We're after the front of a rack controller: IEC 60297, four units, so 482.6 mm wide and 177 high, with fixing slots 465.1 x 133.35 mm apart. Yearly need is ten.

Measured from its middle, M5 screws pass through at (±205, ±52.5). They clamp the panel between the case behind it and two handles in front. The handles' ends are plain 8 mm rounds, tightened to 3 N m, and must not sink in.

It also holds a touchscreen (cut-out 144 x 94 mm, bezel 152 x 102) and a push button with a 16 mm thread and 18 mm head. Where those two go is up to you, but keep them inside x = ±185, clear of the case's flanges, and keep the button well away from a hand using the screen. The case holds mains, so the panel needs its own earth: an aluminium M4 x 12 weld stud on the back, at (160, -20) as seen from the front. Indoor use.

The rack standard fixes the outline and slots. What remains is the sheet and the placing of screen and button. I use 3 mm aluminium 5052-H32, laser-cut flat and powder coated, with the handle seats masked. The earth stud is welded on before the coat and masked too; the model shows the sheet without it.

The handles decide whether aluminium is hard enough. At 3 N m an M5 screw pulls about 3 / (0.2 x 0.005) = 3,000 N. The 8 mm end round a 5.5 mm hole bears on 26.5 mm², which makes 113 MPa. The alloy yields near 190, so the seat holds.

The screen's cut-out is centred at (-76, -3), so its bezel ends at the panel's middle. The button's 16.2 mm hole is at (120, 35.5), more than 100 mm from the bezel, where a hand on the screen won't touch it. The rack slots are 10 x 7 mm, which gives some sideways play in the rack.

The model, in FreeCAD:

```python
"""Front panel."""

import FreeCAD as App
import Part
from FreeCAD import Vector

CLEAR = {3: 3.4, 4: 4.5, 5: 5.5, 6: 6.6}  # clearance holes
PANEL_W, PANEL_H, PANEL_T, PANEL_R = 482.6, 177, 3, 1.5  # IEC 60297, four units
RACK_X, RACK_Z, RACK_SLOT = 465.1, 133.35, (10, 7)
HANDLE_X = 205
HANDLE_SPAN = 105
HANDLE_AT = [(s * HANDLE_X, t * HANDLE_SPAN / 2) for s in (-1, 1) for t in (-1, 1)]
SCREEN_AT, BUTTON_AT = (-76, -3), (120, 35.5)  # on the front panel, from its middle
PANEL_HOLE = 16.2  # for the button
HMI_CUT = (144, 94)


def rounded_plate(width, height, radius, x=0, y=0):
    """A plate of the panel's thickness with round corners, its middle at x, y."""
    plate = Part.makeBox(width, height, PANEL_T, Vector(x - width / 2, y - height / 2, 0))
    corners = [e for e in plate.Edges if abs(e.CenterOfMass.z - PANEL_T / 2) < 0.01]
    return plate.makeFillet(radius, corners)


def slot(length, width, x, y):
    """A slot along x through the panel, its middle at x, y."""
    r = width / 2
    c = length / 2 - r
    a, b = Vector(x - c, y - r, 0), Vector(x + c, y - r, 0)
    d, e = Vector(x + c, y + r, 0), Vector(x - c, y + r, 0)
    wire = Part.Wire([
        Part.LineSegment(a, b).toShape(),
        Part.Arc(b, Vector(x + c + r, y, 0), d).toShape(),
        Part.LineSegment(d, e).toShape(),
        Part.Arc(e, Vector(x - c - r, y, 0), a).toShape(),
    ])
    return Part.Face(wire).extrude(Vector(0, 0, PANEL_T))


def hole(diameter, x, y):
    return Part.makeCylinder(diameter / 2, PANEL_T, Vector(x, y, 0))


cuts = [slot(*RACK_SLOT, s * RACK_X / 2, t * RACK_Z / 2) for s in (-1, 1) for t in (-1, 1)]
cuts += [hole(CLEAR[5], x, y) for x, y in HANDLE_AT]
cuts.append(rounded_plate(*HMI_CUT, 1.5, *SCREEN_AT))
cuts.append(hole(PANEL_HOLE, *BUTTON_AT))

panel = rounded_plate(PANEL_W, PANEL_H, PANEL_R).cut(cuts)

result = panel
Part.show(result)
```
